- Job: keep dust and oil mist out of a robot's elbow, under a flat steel lid that is opened for service.
- Seat: a recess in the aluminium housing, 185 × 161 mm with 8.5 mm corners and 1.4 mm deep.
- Inside the recess is a service window, 174 × 150 mm with 8.5 mm corners. A motor is lifted out through it, so nothing may hang into it.
- The lid is 1.9 mm thick and comes to rest on the metal round the recess. Its screws lie outside the recess.
- The seal must close again after repeated opening.
- Quantity: 300 a year.

The lid stops on metal, so the recess alone sets the squeeze. Closed-cell foam 2 mm thick is pressed to 1.4 mm, or 30 %. That closes small gaps without bowing a thin lid much between its screws.

The sheet is a soft closed-cell nitrile foam (NBR/PVC). EPDM foam swells and softens in mineral oil, so it would not last against oil mist.

The ring is 184 × 160 mm outside, half a millimetre clear of the recess on each side, so it drops in without stretching. Its opening matches the window, which leaves a band 5 mm wide. No screw passes through it.

A steel-rule die cuts the whole ring from sheet in one stroke. The ring has no joint that could leak.

CAD program (CadQuery, mm):

```python
"""Lid gasket."""

import cadquery as cq

FOAM = 2  # soft closed-cell nitrile foam (NBR/PVC), which withstands oil mist
LID_WINDOW = (174, 150)
LID_GASKET = (184, 160)


def plate(size, radius, thickness):
    return (
        cq.Workplane("XY")
        .rect(*size)
        .extrude(thickness)
        .edges("|Z")
        .fillet(radius)
    )


result = plate(LID_GASKET, 8, FOAM).cut(plate(LID_WINDOW, 8.5, FOAM))
```
